- Joins one pole of six solar strings: 550 V DC, 63 A in all.
- Wires, all with DIN 46228-4 ferrules: six of 4 mm² and one of 6 mm², 12 mm long; one of 25 mm², 16 mm long, which leaves at the right-hand end.
- It lies flat on an insulating spacer under a closed cover. Wires enter through the cover's long sides; screws are turned from the front, and M4 heads are 8 mm across.
- The cover's fixing screws are 106 mm apart, and it has 21 mm inside across the bar, ferrule ends included.
- No bare ferrule may show outside the cover.
- Sealed box, up to about 70 °C.
- 40,000 a year.

Eight clamps in one block suit free-cutting brass: stock bar of 12.7 x 15.875 mm, sawn to 88 mm, cross-drilled, tapped from the front and tin plated. No tool has to be built for its shape.

Seven 4.5 mm holes take the small ferrules, each under an M4 screw. Their pitch is 10 mm, which leaves 2 mm between the 8 mm heads. An 8.5 mm hole at the right end takes the 25 mm² ferrule under an M8 set screw. The 12 mm ferrules end within the bar's 12.7 mm width; the 16 mm one comes out 3.3 mm at the back, inside the cover.

The holes lie low, 6.5 mm above the bar's underside, so the screws get more thread: 7.1 mm for M4 and 5.1 mm for M8. The section through the small way next to the main clamp keeps about 116 mm², so 63 A gives 0.54 A/mm² and little heat.

The model, in FreeCAD:

```python
"""Busbar."""

import FreeCAD as App
import Part
from FreeCAD import Vector

STRINGS = 6
BAR_L, BAR_W, BAR_H, BAR_AXIS = 88, 12.7, 15.875, 6.5  # 1/2 x 5/8 inch bar
WAYS = [-37 + 10 * i for i in range(STRINGS + 1)]  # six strings, then the surge lead
MAIN_WAY, WAY_D, MAIN_D = 35.5, 4.5, 8.5  # for DIN 46228-4 ferrules: 4 and 6 mm2 x 12, 25 mm2 x 16
CLAMP_D = 4
MAIN_CLAMP_D = 8


def bar_ways():
    """X of each way, and the diameters of its wire hole and clamp screw."""
    return [(x, WAY_D, CLAMP_D) for x in WAYS] + [(MAIN_WAY, MAIN_D, MAIN_CLAMP_D)]


bar = Part.makeBox(BAR_L, BAR_W, BAR_H, Vector(-BAR_L / 2, -BAR_W / 2, 0))
for x, d, screw in bar_ways():
    bar = bar.cut(Part.makeCylinder(d / 2, BAR_W, Vector(x, BAR_W / 2, BAR_AXIS), Vector(0, -1, 0)))
    bar = bar.cut(Part.makeCylinder(screw / 2, BAR_H, Vector(x, 0, BAR_AXIS)))

result = bar
Part.show(result)
```
